- Stands a lifting column's screw on its base plate and keeps it from turning.
- The nut is guided elsewhere, and its axis may lie up to 0.8 mm off in any direction. The screw must be free to follow it.
- Screw: Tr20 x 4, 20 mm in diameter. Its lower end is turned to 14 mm over 13 mm, and has a 5 mm cross hole 5 mm below the shoulder.
- Base plate: flat aluminium, 10 mm thick, free to be drilled and tapped.
- Loads: 1,400 N down, 2,000 N at peak; up to 2,000 N of upward pull when the lowered column has met its buffers and the nut still drives down; 2.8 N m of torque, 4 N m at peak.
- Room above the plate: 15 mm high, where the lowered column comes to rest, and 90 mm across, between two buffers.
- 200 a year.

The foot has to float sideways but hold against torque and pull. So it is a flange under the heads of four shoulder screws: 8 mm holes round 6 mm shoulders give 1 mm each way, and a flange 5.8 mm thick under 6 mm long shoulders leaves 0.2 mm to slide.

The holes lie on a 46 mm circle, outside the 32 mm hub, in a 60 mm flange. The screw's shoulder rests on the hub's top, 14 mm up, just within the room. There the thread's groove leaves about 80 mm² of the ring from 14.8 to 20 mm, and 2,000 N on it is 25 MPa.

A 5 mm cross hole at 9 mm height takes a pin through hub and screw. In the upward pull, the pin's two sections shear at 2,000/(2 × 19.6) = 51 MPa. C45 carries these loads easily. All faces but the five holes are turned.

The model, in build123d:

```python
"""Screw foot. It floats 1 mm each way under the heads of four shoulder screws, which take its torque, so the screw lines up with its nut."""

import math
from types import SimpleNamespace as Sizes
from build123d import *

LEAD = 0.4  # lead-in chamfer
SCREW = Sizes(d=20, lead=4, long=370, end=14, foot=14, pin=5, pin_z=9, flange=60, base=5.8, shoulder=6, hole=8, hub=32, pcd=46)  # Tr20 x 4
DOWN = (Align.CENTER, Align.CENTER, Align.MAX)
SECTION_TABLE, HOLE_TABLE = [], []


def frame(origin, z, x=None):
    return Location(Plane(origin=origin, x_dir=x, z_dir=z))


def half_section(*points):
    """Half of a round piece, from (diameter, z) points; a third number is the radius of an arc that ends there."""
    with BuildSketch(Plane.XZ, mode=Mode.PRIVATE) as sketch:
        with BuildLine():
            for a, b in zip(points, points[1:] + points[:1]):
                ends = (a[0] / 2, a[1]), (b[0] / 2, b[1])
                if math.dist(*ends) > 1e-6:
                    RadiusArc(*ends, b[2]) if len(b) > 2 else Line(*ends)
        make_face()
    SECTION_TABLE.append(sketch.sketch)
    return sketch.sketch


def circle_of(d, count, z=0, start=0):
    return [Rot(0, 0, start + k * 360 / count) * Pos(d / 2, 0, z) for k in range(count)]


def list_holes(places, d, deep, tapped=False, blind=False, pitch=None, head=0):
    HOLE_TABLE.extend(Sizes(at=at, d=d, deep=deep, tapped=tapped, blind=blind, pitch=pitch, head=head) for at in places)


def recessed(places, d, deep):
    with Locations(*places):
        Cylinder(d / 2, deep, align=DOWN, mode=Mode.SUBTRACT)


def drilled(places, d, deep):
    list_holes(places, d, deep)
    recessed(places, d, deep)


SCREW_PIN = frame((SCREW.hub / 2, 0, SCREW.pin_z), (1, 0, 0))

with BuildPart() as foot:
    revolve(half_section((SCREW.end, 0), (SCREW.flange, 0), (SCREW.flange, SCREW.base - LEAD), (SCREW.flange - 2 * LEAD, SCREW.base), (SCREW.hub, SCREW.base), (SCREW.hub, SCREW.foot - LEAD),
                         (SCREW.hub - 2 * LEAD, SCREW.foot), (SCREW.end + 2 * LEAD, SCREW.foot), (SCREW.end, SCREW.foot - LEAD)), Axis.Z)
    drilled(circle_of(SCREW.pcd, 4, SCREW.base, 45), SCREW.hole, SCREW.base)
    drilled([SCREW_PIN], SCREW.pin, SCREW.hub)

result = foot.part
```
